In a drawer that carries workpieces, a removable plate of 768 × 480 mm rests on two of these parts, which hold its underside 70 mm above the drawer's 3 mm steel floor and stiffen that floor across to its runners, 786 mm apart. Measured from the drawer's centre line, each also takes one M6 screw from above at 350 mm, to one side only, for a locating bush. The two stand 437 mm apart on centres with a 400 mm drip tray between them, and must go in from above between rims 772 mm apart; a pair carries 580 N, coolant drips on them, and 120 are needed a year.

The height is given and the load is small, so a standard hollow section sawn to length does the job: S235, 70 × 30 × 3 mm, 760 mm long. It welds to the steel floor and is powder-coated with it.

Each rib carries 290 N. Spread over 786 mm that bends it with 290 × 786 / 8 = 28,500 N mm, and a section modulus of 8,700 mm³ makes this 3 MPa. The sag is a few hundredths of a millimetre, so the plate stays level.

The 30 mm width leaves 407 mm between the two ribs for the 400 mm drip tray. The length leaves 6 mm to each rim.

A 3 mm wall is too thin to tap for M6, so the top has one 9 mm hole for a rivet nut, 30 mm from one end. Turned end for end, the same rib serves both sides, so one drilling jig is enough.

The part in OpenSCAD (millimetres):

```openscad
// Upper rib. It is drawn along z from one end, with its top toward +y; the drawer's centre line is at z = 380.

$fn = 96;

TUBE_WALL = 3;
TUBE_R = 6;
RIB_W = 30;
RIB_H = 70;
RIB_L = 760;
LOCATOR_X = 350;
RIVET_NUT_D = 9;
eps = 1;

module rounded_rectangle(w, h, r) {
    offset(r = r)
        square([w - 2 * r, h - 2 * r], center = true);
}

// A hollow section along z, from 0.
module box_tube(w, h, wall, r, length) {
    linear_extrude(length)
        difference() {
            rounded_rectangle(w, h, r);
            rounded_rectangle(w - 2 * wall, h - 2 * wall, r - wall);
        }
}

// For rivet nuts M6, where a wall is too thin to tap.
module rivet_hole(wall) {
    translate([0, 0, -eps])
        cylinder(h = wall + 2 * eps, d = RIVET_NUT_D);
}

module rib() {
    difference() {
        box_tube(RIB_W, RIB_H, TUBE_WALL, TUBE_R, RIB_L);
        translate([0, RIB_H / 2, RIB_L / 2 + LOCATOR_X])
            rotate([90, 0, 0])
                rivet_hole(TUBE_WALL);
    }
}

rib();
```
